Two floats hold up a towed underwater camera sled, one inside each end plate. This part is the float's skin; a poured solid filling takes the 3.0 MPa of water pressure.

Datum: the sled's axis at the float's inner end; the plate is 264 mm outboard.
- Two 20 mm tubes run through, 141.2 mm fore and aft, 127.1 mm up.
- Outboard of 118 mm, lamps and lasers swing below. Their leads reach 95 mm up on the centreline, and 70 mm up at 138 mm aft. Inboard of that, the tubes that carry them swing with their collars up to 46.5 mm below the axis, at 80 mm aft.
- A tow lug and shackle need 20 mm free round an arc of 252 mm radius, 33° to 46.5° above forward, over the last 50 mm.
- Room: 255 mm fore and aft, 260 mm up, but for two neighbours. A 20 mm guard tube runs along the front, 219.5 mm forward and 14.4 mm up, with a 32 mm socket on its last 25 mm. A fin, 13 to 25 mm outboard, is cut to follow the float's aft edge 1.5 mm away.
- One shape serves both ends, turned about the vertical.
- Lift: about 120 N. Knocks on deck, sun, seawater.
- 40 a year.

A big, hollow, knock-proof skin at 40 a year suits rotational moulding in HDPE: the tool is cheap and one wall of 4 mm does everywhere, since the filling carries the pressure.

The body is an oval of 470 × 286 mm, centred 98 mm above the axis to keep the lift high. Its outer 150 mm is cut away below, up to a roof at 102 mm with 75 mm corners, which clears the swinging leads. Both upper shoulders are cut back over the last 60 mm for the lug and shackle. Only the front one needs it, but a symmetrical shape lets one mould serve both ends.

Outer edges are rounded by 7 mm and recess roots by 9 mm, so the powder flows and the wall stays even. The 20.5 mm tube bores are drilled afterwards, with a 32 mm filling hole and a 10 mm air hole high in the outer end.

CAD program (CadQuery, mm):

```python
"""Float shell."""

import math
import cadquery as cq


def polar(radius, angle):
    """(x, y) about the sled's axis, with y up; the angle rises from -x."""
    return (-radius * math.cos(math.radians(angle)), radius * math.sin(math.radians(angle)))


def both_sides(points):
    return [(side * x, y) for side in (1, -1) for x, y in points]


FLOAT_RING, FLOAT_ANGLE = 190, 42
FLOAT_TUBES = both_sides([polar(FLOAT_RING, FLOAT_ANGLE)])  # front, rear
FLOAT_A, FLOAT_B, FLOAT_RISE, FLOAT_L, FLOAT_EDGE = 235, 143, 98, 264, 7
FLOAT_WALL, FLOAT_BORE, FILL_HOLE, FILL_AT, AIR_HOLE, AIR_AT = 4, 20.5, 32, (0, 178), 10, (45, 175)
BAY_FROM, BAY_HALF = 114, 163
BAY_ROOF, BAY_CORNER = 102, 75  # room for the light and the laser to tilt
RELIEF_FROM, RELIEF_CORNER, RECESS_ROOT = 204, 12, 9
RELIEF_FOOT, RELIEF_KNEE = (194, 116), (144, 176)  # clears the upper lug and its shackle


def float_body(inset=0):
    """The float's skin, or the room that lies inset behind it. z = 0 is the inner face."""
    a, b = FLOAT_A - inset, FLOAT_B - inset
    r, (foot_x, foot_y), (knee_x, knee_y) = RELIEF_CORNER, RELIEF_FOOT, RELIEF_KNEE

    bay = (
        cq.Workplane("XY", origin=(0, BAY_ROOF + inset - 2 * FLOAT_A, BAY_FROM - inset))
        .box(2 * (BAY_HALF + inset), 2 * FLOAT_A, 2 * FLOAT_L, centered=(True, False, False))
        .edges("|Z")
        .fillet(BAY_CORNER + inset)
        .faces("<Z")
        .edges()
        .fillet(RECESS_ROOT + inset)
    )
    relief = (
        cq.Workplane("XY", origin=(0, 0, RELIEF_FROM - inset))
        .polyline([(foot_x + r, foot_y + r), (2 * FLOAT_A, foot_y + r), (knee_x + r, 2 * FLOAT_A), (knee_x + r, knee_y + r)])
        .close()
        .offset2D(r + inset)
        .extrude(2 * FLOAT_L)
        .faces("<Z")
        .edges()
        .fillet(RECESS_ROOT + inset)
    )
    body = (
        cq.Workplane("XY", origin=(0, FLOAT_RISE, inset))
        .ellipse(a, b, rotation_angle=180)
        .extrude(FLOAT_L - 2 * inset)
        .cut(bay)
        .cut(relief)
        .cut(relief.mirror("YZ"))
    )

    def outside(edge):
        """The rims on the skin and the top, without the skin's seam at -x."""
        middle = edge.positionAt(0.5)
        on_skin = math.hypot(middle.x / a, (middle.y - FLOAT_RISE) / b) > 0.999 or middle.z > FLOAT_L - inset - 0.01
        return on_skin and middle.x > 0.01 - a

    return body.edges().filter(outside).fillet(FLOAT_EDGE - inset)


shell = (
    float_body()
    .cut(float_body(FLOAT_WALL))
    .copyWorkplane(cq.Workplane("XY", origin=(0, 0, FLOAT_L)))
    .pushPoints(FLOAT_TUBES)
    .hole(FLOAT_BORE, FLOAT_L)
    .pushPoints([FILL_AT])
    .hole(FILL_HOLE, 2 * FLOAT_WALL)
    .pushPoints([AIR_AT])
    .hole(AIR_HOLE, 2 * FLOAT_WALL)
)

result = shell
```
